A mower's cutting height is set by a dial, and the cutter's weight tries to turn it back with up to 0.36 N m; two of these springs hold it. Each is fixed by a 2.9 mm screw on a 6 mm post, whose top is the datum. A ring turns beneath, its face 4.5 mm below the datum, with V notches of 90°, 2.2 mm deep. The notch at rest lies 38 mm from the screw and 63 mm from the dial's axis; the ring's track is 15 mm wide, from 53 to 68 mm from the axis, and the notches are cut into it only from 57.5 mm outward. A rib 1.5 mm high stands 4.5 mm behind the screw; it reaches 4.5 mm to the side of the dial's axis, and 1.5 mm to the other. The owner feels each click, in both directions, some hundreds of times over the years. Damp air; 40,000 a year.

Each spring holds half of 0.36 N m at 63 mm, or 2.9 N; on a 45° flank that takes about 3 N of downward press. A leaf 0.4 mm thick and 9 mm wide, free over 35 mm from the edge of the screw's head, gives 0.64 N/mm. It must therefore be set at least 4.7 mm deeper than it sits, and than it is drawn, which the die does by bending the root further. The rounded nose sits 1 mm deep in the notch, so riding out adds 1 mm, and the stress reaches about 530 MPa. Hard-rolled 301 takes that for good, and it doesn't rust.

The strip is stamped and bent in one die. A sloping arm leads to a rounded nose with 45° flanks, which climbs out of the notch equally well both ways. The tail ends just short of the rib, so one screw is enough: the rib limits how far the leaf swings round it. But the rib alone would let the nose swing 2 mm inward or 5 mm outward while the screw is tightened, and the play in the screw's hole adds a millimetre or two. So a jig that sits on the ring holds the leaf by both edges until the screw is tight, and keeps the nose within 0.5 mm of its place. The leaf's width leaves room for that: its inner edge lies 58.5 mm from the axis, 1 mm clear of the notch's closed end. The edge of an 11 mm leaf would lie at 57.5 mm, just where the notch ends, and with any swing inward the nose could catch on the ring's face and not drop in. The model below draws only the spring, without the ring or the rib.

The part in build123d (millimetres):

```python
"""Detent spring, drawn as it sits in the notch, without its set. The screw's axis is at x = y = 0, and z = 0 is the post's top."""

import math
from build123d import *

SMALL_CLEAR = 3.2
CAM_FLANGE = 143.5
LEAF_T, LEAF_WIDTH, LEAF_REACH, LEAF_Z, NOTCH = 0.4, 9, 38, 148, 2.2  # this width clears the notch's closed end by 1 mm


def bent_strip(thick, width, radius, start, moves):
    """A strip along y, drawn in the YZ plane from start: (length of the flat, angle of the bend that follows), to the left if positive."""
    at, heading, near, far = Vector(0, *start), Vector(0, 1, 0), [], []
    for length, angle in moves:
        normal = heading.rotate(Axis.X, 90)
        near.append(Edge.make_line(at, at + heading * length))
        far.append(Edge.make_line(at + normal * thick, at + heading * length + normal * thick))
        at += heading * length
        if angle:
            hub = at + normal * (thick + radius if angle > 0 else -radius)
            for edges, point in ((near, at), (far, at + normal * thick)):
                edges.append(Edge.make_three_point_arc(*(hub + (point - hub).rotate(Axis.X, angle * t) for t in (0, 0.5, 1))))
            at, heading = hub + (at - hub).rotate(Axis.X, angle), heading.rotate(Axis.X, angle)
    ends = [Edge.make_line(near[k] @ t, far[k] @ t) for k, t in ((0, 0), (-1, 1))]
    return Solid.extrude(Face(Wire.combine([*near, *far, *ends])[0]).moved(Pos(-width / 2, 0, 0)), (width, 0, 0))


LEAF_TAIL, LEAF_ROOT, LEAF_SLOPE, LEAF_BEND, LEAF_TIP = 4.3, 5, 5, 2.4, 3


def leaf_moves():
    """From the tail: the flat under the screw, the sloping arm, the flank down into the notch, and the tip."""
    half, nose, lean = math.sqrt(0.5), LEAF_BEND + LEAF_T, math.radians(LEAF_SLOPE)
    run = LEAF_REACH - LEAF_ROOT - (LEAF_BEND + nose) * half
    drop = LEAF_Z - CAM_FLANGE + NOTCH - nose * half - LEAF_BEND * (1 - half)
    arm = (run - drop) / (math.cos(lean) - math.sin(lean))
    return [(LEAF_TAIL + LEAF_ROOT, -LEAF_SLOPE), (arm, LEAF_SLOPE - 45), ((run - arm * math.cos(lean)) / half, 90), (LEAF_TIP, 0)]


with BuildPart() as leaf:
    add(bent_strip(LEAF_T, LEAF_WIDTH, LEAF_BEND, (-LEAF_TAIL, 0), leaf_moves()))
    Cylinder(SMALL_CLEAR / 2, 2, mode=Mode.SUBTRACT)

result = leaf.part
```
